Each track of a 1,000 kg tracked carrier runs on six rollers under a box-tube beam. We need the piece that lets the rollers be screwed to that beam, 100 a year.

Take the first roller's axis as datum. The axes follow at 185 mm. Each roller has a foot 112 long and 60 wide, held by two M10 screws 45 mm either side of its axis, which reach 11 mm beyond the foot. The beam is 60 wide with a 4 mm wall. It runs from 65 mm ahead of the datum to 35 mm beyond the last axis, and your piece goes on its underside.

A roller standing on a stone pushes up with 4.8 kN. In a turn the ground also pushes sideways with 0.8 of that, 158 mm below the feet. Mud and water get everywhere.

The beam's 4 mm wall would hold fewer than three turns of an M10 thread, so the thread needs its own plate. I weld on one S235 strip for all six rollers: a single laser-cut outline, with twelve M10 holes drilled and tapped in a jig, which keeps the rollers in line.

The sideways push decides the thread. It tips a foot with 3,840 x 158 = 607 N m. The upward load takes back 4,800 x 30 = 144 N m, and the rest pulls on two screws at 30 mm: about 7.7 kN each. At 12 mm thick the plate takes all 11 mm of screw, and the tip stays clear of the beam.

The strip is 60 wide, like beam and feet, and 1,039 long, so it covers the end feet by 1 mm. At the last roller it reaches 22 mm past the beam, and carries the outer screw there.

The model, in FreeCAD:

```python
"""Roller pad.

The origin is the middle of the strip's lower face. y runs along the beam, with the first roller's axis at y = -462.5 and the last at y = 462.5.
The feet bear on z = 0, and the beam lies on z = 12.
"""

import FreeCAD as App
import Part
from FreeCAD import Vector

ROLLERS = 6
ROLLER_PITCH = 185
FOOT_L = 112
FOOT_BOLTS = 90
PAD_T = 12
PAD_W = 60
PLATE_R = 6
SIDES = (1, -1)

ROLLER_PAD_HOLES = [(0, (k - (ROLLERS - 1) / 2) * ROLLER_PITCH + s * FOOT_BOLTS / 2) for k in range(ROLLERS) for s in SIDES]
w = PAD_W
h = (ROLLERS - 1) * ROLLER_PITCH + FOOT_L + 2
t = PAD_T
r = PLATE_R
holes = ROLLER_PAD_HOLES
d = 10

strip = Part.makeBox(w, h, t, Vector(-w / 2, -h / 2, 0))
corners = [e for e in strip.Edges if e.BoundBox.ZLength > t / 2]
strip = strip.makeFillet(r, corners)

drills = [Part.makeCylinder(d / 2, t + 2, Vector(x, y, -1)) for x, y in holes]

result = strip.cut(drills)
Part.show(result)
```
